Design the upper part of a robot vacuum's rear container, for 0.25 l of dust and, apart from it, 0.3 l of water. It slides out rearward. x is forward and y left from the robot's middle, z up from the floor, in mm.

- A base closes it at z 15.
- Front at x -70, y -78 to 78; flanks back to (-104, ±137). Behind, it continues the body's cone: radius 168 at z 16, leaning in 2.5 degrees.
- Front openings: dirt y ±28, z 22 to 35; air y ±29, z 51 to 58. The robot carries a 3 mm foam gasket for each, with its free face at x -70.5 for dirt and -70.8 for air.
- Dock: nozzle opening y ±27, z 20 to 42, which takes a separate tube with a flap, glued in from the rear and reaching to x -137; contacts 24 x 14 at z 58.3, 22 degrees either side of the rear.
- A lid from above, 110 x 40, carries a filter down to z 38.5 behind the air opening.
- On the roof: a latch on two 2.2 screws at (-125, ±8), whose grip needs a recess in the rear, y ±16 and down to z 48; a fill plug in a 12 mm hole at (-112, -92); a spring-pin connector at the front edge, y 67, with leads to both contacts and, through a grommet in a 5 mm hole, to the pump at (-102, 87).
- The shell's ceiling is at z 74, but its rear wall ends at z 67.1, and all except the latch must slide out under that. Two ribs of the shell, at y ±105 and x -118 to -92, hold the roof down at z 63.3.

The fan draws 10 kPa. Owners must see the water's level and rinse the dust side. 60,000 a year.

Polycarbonate, smoked, shows the water level against moulded ticks and survives being dropped in a sink. The part is moulded open below with 2 mm walls, so one core forms both chambers and the base is welded on afterwards.

The dust chamber lies in the middle, where both front openings and the dock's nozzle meet it. Its plan of about 8,600 mm² and 46 mm of height, less the filter, gives 0.30 l. Water fills the rest round it, about 0.35 l. The port crosses the water, so its tube must be glued tight into both the rear wall and the partition; without it the water runs out.

Between them stands a partition 1.8 mm thick at its foot. It sees the fan's full 10 kPa: 0.01 x 46² / 8 = 2.6 N mm per mm, or 5 MPa.

The roof is at z 63. A raised collar round the hatch takes the lid's seal, and posts behind it press the filter's well forward against its gasket. Narrow beads round the front openings press soft gaskets, which keeps the push on the container low.

Slides form the port, windows, contact seats and ticks.

The part in CadQuery (millimetres):

```python
"""Container."""

import math
import cadquery as cq

R_FOOT, Z_FOOT = 168, 16  # the side wall at its lower edge
LEAN = 2.5  # the side wall leans in
Z_DECK = 80
DRAFT, SHUT = 0.6, 3  # on walls, and where the mould's halves shut on each other
ROOT = 1
ROOT_S = 0.75
PILOT_S = 1.75
DIRECTOR = (0.3, 0.22, 30)  # the ridge of an ultrasonic weld, 60 degrees: its height, half its foot, and its flanks' lean
BULKHEAD, BULKHEAD_WINDOW = (-67.7, -65.4, 35.5, 44.4), (29, 21.5, 35.5)  # from x, to x, half width, top; half width, from z, to z
TANK = [(-70, -78), (-70, 78), (-104, 137), (-200, 137), (-200, -137), (-104, -137)]
Z_WELD = 15
Z_TANK = 63
Z_RIM = 66.6
TANK_WALL = 2
CHAMBER = [(-71, -75), (-71, 75), (-100, 75, 20), (-140.5, 38, 20), (-140.5, -38, 20), (-100, -75, 20)]
PORT = (27, 20, 42)  # half width, from z, to z
RECESS = (-151, 16, 48)  # for the latch: depth, half width, floor
CONTACT_ANGLE = 22
CONTACT_Z = 58.3
CONTACT_L = 24
CONTACT_W = 14
LEVEL_TICKS, TICK_Y = (22, 28.5, 35, 41.5, 48), (85, 88.5)
Z_TANK_SEAM = 45
HATCH = (-113.7, -73.2, 55.2)
HATCH_CORNER = 9
Z_COLLAR = 64.8
HATCH_POST_Y = 25
INLET, VENT, GASKET_SQUEEZE = (28, 22, 35), (29, 51, 58), 1  # half width, from z, to z
LATCH_SCREWS = [(-125, 8), (-125, -8)]
PUMP = (-102, 87)
GROMMET_D = 5
FILLER = (-112, -92)
FILLER_D = 12
TETHER = 24
POGO_Y = 67
POGO_HALF = 6
POGO_H = 2.5
TROUGH_RIB, GROMMET_CUP = 1.1, (9.6, 2.5)  # the leads' covered trough on the container's roof


def tan(degrees):
    return math.tan(math.radians(degrees))


def polar(r, degrees, centre=(0, 0)):
    return centre[0] + r * math.cos(math.radians(degrees)), centre[1] + r * math.sin(math.radians(degrees))


def skin(z):
    """Radius of the side wall at that height."""
    return R_FOOT - (z - Z_FOOT) * tan(LEAN)


SIDES = (1, -1)


def outline(points, inset=0.0, on="XY", z=0):
    """A closed wire through corners (x, y) or (x, y, radius), drawn in by inset."""
    corners = [cq.Vector(p[0], p[1]) for p in points]
    hand = math.copysign(1, sum(a.cross(b).z for a, b in zip(corners, corners[1:] + corners[:1])))
    ends = []
    for k, corner in enumerate(corners):
        come, go = (corner - corners[k - 1]).normalized(), (corners[(k + 1) % len(corners)] - corner).normalized()
        turn = math.atan2(come.cross(go).z, come.dot(go)) * hand
        inward = cq.Vector(-(come + go).y, (come + go).x).normalized() * hand
        corner = corner + inward * (inset / math.cos(turn / 2))
        r = max(points[k][2] - math.copysign(1, turn) * inset, 0.2) if len(points[k]) > 2 and points[k][2] else 0
        back = r * abs(math.tan(turn / 2))
        ends.append((corner - come * back, corner + inward * math.copysign(r / math.cos(turn / 2) - r, turn), corner + go * back))
    path = cq.Workplane(on).workplane(offset=z).moveTo(ends[0][0].x, ends[0][0].y)
    for (start, middle, end), after in zip(ends, ends[1:] + ends[:1]):
        if (end - start).Length > 1e-6:
            path = path.threePointArc((middle.x, middle.y), (end.x, end.y))
        path = path.lineTo(after[0].x, after[0].y)
    return path.close()


def prism(points, z0, z1, draft=DRAFT, on="XY", inset=0.0):
    """Extrusion from z0 to z1 that narrows toward z1."""
    foot = outline(points, inset, on, z0)
    if not draft:
        return foot.extrude(z1 - z0)
    top = outline(points, inset + abs(z1 - z0) * tan(draft), on, z1)
    return cq.Workplane(obj=cq.Solid.makeLoft([foot.val(), top.val()], True))


def slab(x0, x1, y0, y1, z0, z1, r=0, draft=DRAFT, on="XY", inset=0.0):
    return prism([(x0, y0, r), (x1, y0, r), (x1, y1, r), (x0, y1, r)], z0, z1, draft, on, inset)


def post(centre, d, z0, z1, draft=DRAFT):
    """A round boss or cored hole, d across at z0."""
    high = abs(z1 - z0)
    way = cq.Vector(0, 0, math.copysign(1, z1 - z0))
    return cq.Workplane(obj=cq.Solid.makeCone(d / 2, d / 2 - high * tan(draft), high, cq.Vector(*centre, z0), way))


def hole(centre, d, z0, z1):
    return cq.Workplane("XY", origin=(*centre, z0)).circle(d / 2).extrude(z1 - z0)


def turned(profile):
    """Revolves corners (r, z) or (r, z, radius) about the upright axis."""
    return outline(profile, on="XZ").revolve(360, (0, 0), (0, 1))


def drum(z0, z1, under=0.0):
    """What lies inside the side wall's face, or so far under it."""
    return turned([(0, z0), (skin(z0) - under, z0), (skin(z1) - under, z1), (0, z1)])


def director(points, inset, z, way):
    """A weld's energy director along a line so far inside these corners. It is drawn as moulded, and melts into the other face"""
    high, half, lean = DIRECTOR
    return prism(points, z, z + high * way, lean, inset=inset - half).cut(prism(points, z + high * way, z, lean, inset=inset + 0.05))


def inside_corners(part):
    """The edges at which two faces meet in a sharp hollow corner."""
    solid, corners = part.solids().val(), []
    for edge in solid.Edges():
        faces = edge.ancestors(solid, "Face").Faces()
        if len(faces) == 2:
            middle = edge.positionAt(0.5)
            a, b = [face.normalAt(middle) for face in faces]
            if a.cross(b).Length > 0.6 and solid.isInside(middle + (a - b) * 0.05):
                corners.append(edge)
    return corners


def level(edges, *heights):
    """Those that lie flat at one of these heights."""
    return [e for e in edges if any(abs(e.positionAt(0).z - z) + abs(e.positionAt(0.5).z - z) < 0.01 for z in heights)]


def upright(edges):
    return [e for e in edges if abs(e.tangentAt(0.5).z) > 0.95]


MOUTH_X = (-67.9, -66.1)


def box_corners(x0, x1, y0, y1, r=1):
    return [(x0, y0, r), (x1, y0, r), (x1, y1, r), (x0, y1, r)]


def round_hatch(inset):
    """Corners of the dust chamber's hatch, drawn in by inset."""
    x0, x1, half = HATCH
    return box_corners(x0 + inset, x1 - inset, inset - half, half - inset, HATCH_CORNER - inset)


def round_window(window, web):
    """Corners that lie so far outside a window in the container's front."""
    half, z0, z1 = window
    return box_corners(-half - web, half + web, z0 - web, z1 + web, 2 + web / 2)


def trough(reach):
    """The leads' way from the spring-pin connector to the pump and to both contacts; it ends at this radius."""
    near, far, back = HATCH[2] + 2.4, 66, HATCH[0] - 2.4
    rim = lambda y: (-math.sqrt(reach ** 2 - y ** 2), y)
    return [(-72, near), (-72, 76), (-84, 76), (-96, 93), (-108, 93), (back - 3.4, far), rim(far), rim(near), (back - 3.4, near), (back - 3.4, -near), rim(-near), rim(-far), (back, -far), (back, near)]


DUCT_GASKET = (round_window(VENT, 4.5), [round_window(VENT, 0.5)], 3)  # all gaskets: soft closed-cell foam, 25 kPa at a quarter's squeeze
INLET_GASKET = (round_window(BULKHEAD_WINDOW, 4), [round_window(BULKHEAD_WINDOW, 0)], 3)
DUCT_GASKET_X, INLET_GASKET_X = MOUTH_X[0] + 0.1 - DUCT_GASKET[2], BULKHEAD[0] + 0.2 - INLET_GASKET[2]


def contact_plane(side):
    """The flat that a charging contact lies on, leaning with the wall."""
    a = 180 + side * CONTACT_ANGLE
    return cq.Plane(origin=(*polar(skin(CONTACT_Z) - 0.5, a), CONTACT_Z), xDir=(*polar(1, a + 90), 0), normal=(*polar(1, a), tan(LEAN)))


def port_tunnel():
    half, z0, z1 = PORT
    return slab(-half, half, z0, z1, -170, -135, r=3, on="YZ")


def tank_windows():
    return [slab(-half, half, z0, z1, -68, -75, r=2, on="YZ") for half, z0, z1 in (INLET, VENT)]


def contact_terminal(side):
    return contact_plane(side).toWorldCoords((0, 5.9, 0)).toTuple()


def contact_seat(side):
    """The flat for a charging contact, with the hole for its lead."""
    x, y, z = contact_terminal(side)
    length, width, fall = CONTACT_L + 1.2, CONTACT_W + 1.2, 2 * tan(26)
    seat = (
        cq.Workplane(contact_plane(side))
        .slot2D(length - fall, width - fall)
        .workplane(offset=1)
        .slot2D(length, width)
        .loft(ruled=True)
    )
    return seat.union(cq.Workplane("YZ", origin=(x - 0.8, y, z)).circle(1.8 / 2).extrude(3.8))


def level_ticks():
    return [slab(-170, -130, *TICK_Y, z - 0.35, z + 0.35, draft=0).cut(drum(z - 1, z + 1, 0.3)) for z in LEVEL_TICKS]


def gasket_lands():
    """Round each window, a shallow field that leaves the gasket free, and in it the narrow bead that presses it"""
    lands = []
    for window, web, x in ((BULKHEAD_WINDOW, 2, INLET_GASKET_X), (VENT, 2.5, DUCT_GASKET_X)):
        line, tip = round_window(window, web), x + GASKET_SQUEEZE
        bead = prism(line, x - 0.1, tip, 10, "YZ", -0.8).cut(prism(line, tip, x - 0.1, 10, "YZ", 0.6))
        lands.append((prism(round_window(window, web + 2.8), -68, x - 0.1, 5, "YZ"), bead))
    return lands


def hatch_room():
    return prism(round_hatch(0), Z_COLLAR, VENT[1] - 4.5)


def vent_pad():
    """The width of the pad that the vent gasket bears on; its sides lean for the mould's shut-off."""
    return slab(-90, -60, -VENT[0] - 6, VENT[0] + 6, Z_TANK - 1, VENT[1] - 5, draft=SHUT)


def tank_foot(z0, z1, inset, draft=0.0):
    """What lies so far inside the container's outline at the weld."""
    r = skin(Z_WELD) - inset
    return turned([(0, z0), (r, z0), (r - abs(z1 - z0) * tan(draft), z1), (0, z1)]).intersect(prism(TANK, z0, z1, draft, inset=inset))


PARTITION = (-1.2, 0.6)  # its foot's faces, inside the dust chamber's outline
FLANK = (TANK[1][0] - TANK[2][0]) / (TANK[2][1] - TANK[1][1])  # how far the container's flanks fall back for each mm across

t, z0, ceiling, (depth, half, sill), z_rib = TANK_WALL, Z_WELD, Z_TANK - TANK_WALL, RECESS, Z_TANK + POGO_H
back, z_pad, (cup_d, cup_h) = HATCH[0], VENT[1] - 4.5, GROMMET_CUP

water = (
    drum(z0 - 1, ceiling, t)
    .intersect(prism([(TANK[1][0] + TANK[1][1] * FLANK, 0), *TANK[2:]], z0 - 1, Z_DECK, 1, inset=t))
    .cut(prism([(-60, -CHAMBER[1][1]), (-60, CHAMBER[1][1]), *CHAMBER[2:]], ceiling + 1, z0 - 2, 0.5, inset=PARTITION[0] - 0.4))
    .cut(slab(-70, 0, -80, 80, 0, 70, draft=0))
    .cut(slab(-175, depth, -half, half, ceiling + 1, sill - t, inset=-t))
)

dust = prism(CHAMBER, z0 - 1, ceiling, 0.5, inset=PARTITION[1]).intersect(prism(TANK, z0 - 1, Z_DECK, 1, inset=t))

# the trough, with a seat for the connector
ribs = (
    prism(trough(170), Z_TANK, z_rib, 0, inset=-TROUGH_RIB)
    .cut(prism(trough(170), Z_TANK, z_rib, 0))
    .cut(slab(-73, -69, POGO_Y - POGO_HALF - 0.1, POGO_Y + POGO_HALF + 0.1, Z_TANK, z_rib, draft=0))
)
for s in SIDES:
    ribs = ribs.union(slab(-74.5, -73.2, POGO_Y + s * (POGO_HALF + 0.1), POGO_Y + s * (POGO_HALF + 3.7), Z_TANK, z_rib, draft=0))
ribs = ribs.intersect(drum(z0, Z_RIM, 1))

tank = (
    turned([(0, z0), (skin(z0), z0), (skin(z0), z0 + t), (skin(Z_TANK_SEAM), Z_TANK_SEAM), (skin(Z_TANK_SEAM) - 0.2, Z_TANK_SEAM), (skin(Z_TANK_SEAM + 6), Z_TANK_SEAM + 6),
            (skin(Z_RIM), Z_RIM), (skin(Z_RIM) - 1.6, Z_RIM), (skin(Z_RIM) - 1.8, Z_TANK, ROOT_S), (0, Z_TANK)])
    .intersect(prism(TANK, z0, Z_DECK, 1))
    .cut(water)
    .cut(dust)
)
corners = inside_corners(tank)
tank = tank.newObject(level(corners, ceiling, sill - t) + upright(corners)).fillet(ROOT)
tank = tank.union(ribs)

# energy directors
tank = tank.union(tank_foot(z0, z0 - DIRECTOR[0], t / 2 - DIRECTOR[1], DIRECTOR[2]).cut(tank_foot(z0 - DIRECTOR[0], z0, t / 2 + 0.05, DIRECTOR[2])))
tank = tank.union(director(CHAMBER, sum(PARTITION) / 2, z0, -1).intersect(tank_foot(z0 - 1, z0 + 1, t / 2)))

for at in LATCH_SCREWS:
    tank = tank.union(post(at, 5, ceiling + 1, Z_TANK - 6.5))
tank = tank.union(post(PUMP, cup_d + 2 * t, ceiling + 1, ceiling - cup_h))
tank = tank.union(post(polar(TETHER, 0, FILLER), 3.2, Z_TANK, Z_TANK + 3))

# the hatch's collar, and the vent gasket's pad
tank = tank.union(prism(round_hatch(-1.5), Z_TANK - 1, Z_COLLAR))
tank = tank.union(slab(HATCH[1] - 0.4, -71.5, -40, 40, ceiling + 1, z_pad).intersect(vent_pad()))

# posts that back the filter's well against that gasket
for y in (HATCH_POST_Y, -HATCH_POST_Y):
    tank = tank.union(
        prism([(back - 5, ceiling + 1), (back + 1, ceiling + 1), (back + 1, z_pad), (back - 2, z_pad)], -30, 30, 0, "XZ")
        .intersect(slab(back - 6, back + 2, y - 1.1, y + 1.1, ceiling + 1, 40))
    )

recess = slab(-175, depth, -half, half, Z_RIM + 1, sill, r=ROOT + 0.5).faces("<Z").edges().fillet(ROOT)
lands = gasket_lands()
for room in [recess, port_tunnel(), hatch_room(), post(PUMP, cup_d, Z_TANK, Z_TANK - cup_h)] + [field for field, _ in lands]:
    tank = tank.cut(room)

for y in (HATCH_POST_Y, -HATCH_POST_Y):
    tank = tank.union(
        prism([(back - 0.5, ceiling), (back + 2.15, ceiling - 3), (back + 2.3, z_pad), (back - 0.5, z_pad)], -30, 30, 0, "XZ")
        .intersect(slab(back - 1, back + 3, y - 0.9, y + 0.9, z_pad, Z_TANK))
    )
for _, bead in lands:
    tank = tank.union(bead)

for at in LATCH_SCREWS:
    tank = tank.cut(hole(at, PILOT_S, Z_TANK + 1, Z_TANK - 5.4))
for at, d in ((FILLER, FILLER_D), (PUMP, GROMMET_D)):
    tank = tank.cut(hole(at, d, ceiling - 3, Z_TANK + 1))
for tool in [contact_seat(s) for s in SIDES] + level_ticks() + tank_windows():
    tank = tank.cut(tool)

result = tank
```
